This side of a welding positioner's frame carries one end of the tilting head and the worm that tilts it. In mm to the rear and up from the tilt axis, it takes a trunnion housing at (0, 0) with a 40 spigot, a 75 flange outside and four M5 screws on a 54 circle; two worm blocks inside, on 6 mm dowels at (−15.6, −97.4) and (74.6, −64.6), each with M8 screws 11 either side, square to the dowels' line; a tilt stop inside, with M8 screws at (5.1, −51.2) and (72.7, −26.6); and M8 tie-rod screws at (−14, −235) and (84, −235). It stands on a steel foot 260 below the axis, flat for 31 across and from 156 in front to 120 behind; the trunnion and the worm each bring 2.3 kN and the stop 3.8 kN, and 600 are needed a year.

Most of these interfaces are plain clearance holes. Only the housing's seat and the two dowel holes set the worm's mesh. The piece is therefore laser-cut from 4 mm S235 and folded, and those three holes are then cut in one set-up.

Both edges turn outward by 20 mm. At the base this makes the sheet about 16 times as stiff sideways as a flat one, and it leaves the inner face clear for the worm blocks, stop and tie rods. The folded foot of the sheet is 20 mm wide, so it stands wholly on the tube's 31 mm flat.

The base runs from 48 mm in front to 112 mm behind. A nose of 47 mm radius leaves 9.5 mm of sheet around the housing's flange, but only 4.4 mm at the front bend's relief. The front flange stops 24 mm below the axis, where a 4 mm relief keeps the bend from tearing into the nose. The rear edge leans 4 degrees.

The model, in CadQuery:

```python
"""Right upright."""

from math import atan, cos, degrees, radians, sin, tan
import cadquery as cq

CLEAR = {3: 3.4, 4: 4.5, 5: 5.5, 6: 6.6, 8: 9.0}


def polar(r, angle, centre=(0, 0)):
    return (centre[0] + r * cos(radians(angle)), centre[1] + r * sin(radians(angle)))


def ring_of(pcd, count, start=0):
    return [polar(pcd / 2, start + 360 * k / count) for k in range(count)]


PIVOT_Z = 304
FOOT = 40
PAD_T = 4
FOOT_TOP = PAD_T + FOOT
SIDE_T, SIDE_R, SIDE_FLANGE, FLANGE_CORNER = 4, 4, 20, 10
SIDE_FRONT, SIDE_REAR, SIDE_LEAN, NOSE_R = -48, 112, 4, 47
SIDE_BASE, FRONT_FLANGE_TOP, RELIEF = FOOT_TOP - PIVOT_Z, -24, 4
ROD_AT = [(y, 69 - PIVOT_Z) for y in (-14, 84)]
HOUSING_SPIGOT = 40
HOUSING_SCREWS = ring_of(54, 4, 45)
MODULE = 2
SECTOR_TEETH = 72
WORM_PITCH_D = 28
LEAD_ANGLE = round(degrees(atan(MODULE / WORM_PITCH_D)), 1)
SECTOR_PITCH_D = SECTOR_TEETH * MODULE / cos(radians(LEAD_ANGLE))
DOWEL_D = 6
TILT_RANGE = 90
STOP_R = 55
STOP_TAPS = [(-36, 0), (36, 0)]
STOP_AT = polar(STOP_R, -TILT_RANGE / 2)
WORM_SLOPE = 20
STOP_HOLES = [polar(along, WORM_SLOPE, STOP_AT) for along, _ in STOP_TAPS]
WORM_CENTRE = polar((SECTOR_PITCH_D + WORM_PITCH_D) / 2, WORM_SLOPE - 90)
BLOCK_T = 20
BLOCK_GAP = 76
BLOCK_SCREWS = 22
BLOCK_DOWELS = [polar(along * (BLOCK_GAP + BLOCK_T) / 2, WORM_SLOPE, WORM_CENTRE) for along in (-1, 1)]
BLOCK_HOLES = [polar(across * BLOCK_SCREWS / 2, WORM_SLOPE + 90, dowel) for dowel in BLOCK_DOWELS for across in (-1, 1)]


def fold(start, end, out, up, t, r, leg):
    """A right-angle bend and its flange. start and end lie on the outer face where the bend begins; leg is the outside height."""
    normal = out.cross(up)
    s, c = sin(radians(45)), 1 - cos(radians(45))
    return (
        cq.Workplane(cq.Plane(start, out, normal))
        .moveTo(0, 0)
        .threePointArc(((r + t) * s, (r + t) * c), (r + t, r + t))
        .lineTo(r + t, leg)
        .lineTo(r, leg)
        .lineTo(r, r + t)
        .threePointArc((r * s, t + r * c), (0, t))
        .close()
        .extrude((end - start).dot(normal))
    )


FRONT_FOLD = SIDE_FRONT + SIDE_R + SIDE_T
REAR_FOLD = [(SIDE_REAR - SIDE_R - SIDE_T - (y - SIDE_BASE) * tan(radians(SIDE_LEAN)), y) for y in (SIDE_BASE, NOSE_R)]
SIDE_HOLES = [(CLEAR[5], HOUSING_SCREWS), (CLEAR[8], ROD_AT)]
RIGHT_HOLES = SIDE_HOLES + [(CLEAR[8], BLOCK_HOLES + STOP_HOLES)]


def upright_web():
    """The flat part of an upright: a round nose about the trunnion, and a relief above the front flange."""
    outline = [(FRONT_FOLD, SIDE_BASE), *REAR_FOLD, (0, NOSE_R), (0, 0), (FRONT_FOLD, 0)]
    below_nose = (
        cq.Workplane("XY")
        .center(FRONT_FOLD - RELIEF, FRONT_FLANGE_TOP - NOSE_R / 2)
        .rect(2 * RELIEF, NOSE_R)
        .extrude(SIDE_T)
    )
    relief = (
        cq.Workplane("XY")
        .center(FRONT_FOLD - RELIEF, FRONT_FLANGE_TOP + RELIEF / 2)
        .slot2D(4 * RELIEF, RELIEF)
        .extrude(SIDE_T)
    )
    return (
        cq.Workplane("XY")
        .polyline(outline)
        .close()
        .extrude(SIDE_T)
        .union(cq.Workplane("XY").circle(NOSE_R).extrude(SIDE_T))
        .cut(below_nose)
        .cut(relief)
    )


hole_sets = RIGHT_HOLES + [(HOUSING_SPIGOT, [(0, 0)]), (DOWEL_D, BLOCK_DOWELS)]

outward = cq.Vector(0, 0, 1)
edges = [((FRONT_FOLD, SIDE_BASE), (FRONT_FOLD, FRONT_FLANGE_TOP), (-1, 0)), (*REAR_FOLD, polar(1, SIDE_LEAN))]

plate = upright_web()
for start, end, out in edges:
    start, end, out = cq.Vector(*start, 0), cq.Vector(*end, 0), cq.Vector(*out, 0)
    plate = plate.union(fold(start, end, out, outward, SIDE_T, SIDE_R, SIDE_FLANGE))
    tip = end + out * (SIDE_R + SIDE_T / 2) + outward * SIDE_FLANGE
    plate = plate.edges(cq.selectors.NearestToPointSelector(tip.toTuple())).fillet(FLANGE_CORNER)
for d, at in hole_sets:
    plate = plate.cut(cq.Workplane("XY").pushPoints(at).circle(d / 2).extrude(SIDE_T))

result = plate
```
